A robotic mower's cutter hangs through a round opening in the floor of a sealed electrics room and moves 30 mm up and down. This seal closes the gap between them against rain, wet clippings and dirt. Its upper edge is clamped on a fixed ring, 49 to 52.7 mm in radius, in a gap of 1.2 mm. Its lower edge is clamped on the cutter, between 32 and 35 mm radius, in a gap of 1.0 mm that lies 38 to 68 mm below the fixed ring. Between the two it has the space from the cutter's wall, 35.6 mm in radius, to the opening's wall at 48.9 mm. Nothing pulls the cutter down except its own weight of about 7 N, which must stretch the seal fully. 40,000 pieces a year.

With only 7 N available, the seal has to unfold and not stretch. Five deep folds between 37 and 47 mm radius give nine slanting walls of 11 mm each, about 99 mm of length for a greatest distance of 68 mm. The rubber therefore bends at its folds and is hardly pulled.

The walls are about 0.8 mm thick, in EPDM of 50 Shore A, which stands water and weather. I estimate under 3 N at full reach, to be tested on first samples.

Both edges end in flat collars. The upper is 1.5 mm thick in its 1.2 mm gap and the lower 1.25 in 1.0, so each is squeezed by 20% and seals without glue.

It is pressed between two halves round a core. The folds are undercut on the core, but rubber this thin can be blown off it with air.

The model, in CadQuery:

```python
"""Bellows. Thin, deeply folded and of 50 Shore A, so that the cutter's own weight draws it out.
z = 0 is 75 below the top of the fixed ring; the bellows is drawn unsqueezed, with the cutter at the middle of its travel."""

import cadquery as cq

CUT_HEIGHT = 35
CHIMNEY_R = 49
CHIMNEY_Z = 110
CUP_R = 35
CUP_FLOOR = 22


def turned(profile):
    """A profile of (radius, z), revolved about z."""
    return cq.Workplane("XZ").polyline(profile).close().revolve(360, (0, 0, 0), (0, 1, 0))


folds, foot, head, half = 5, CUP_FLOOR, CHIMNEY_Z - CUT_HEIGHT, 0.9
inner, outer = CUP_R + 2.2, CHIMNEY_R - 2
side = lambda d: [((inner, outer)[k % 2] + d, foot + 4 + (head - foot - 7) * k / (2 * folds - 1)) for k in range(2 * folds)]
collar = [(outer + half, head), (CHIMNEY_R + 3.4, head), (CHIMNEY_R + 3.4, head + 1.5), (outer - half, head + 1.5)]
bellows = turned([(CUP_R - 3, foot), (inner + half, foot), *side(half), *collar, *side(-half)[::-1], (inner - half, foot + 1.25), (CUP_R - 3, foot + 1.25)])

result = bellows
```
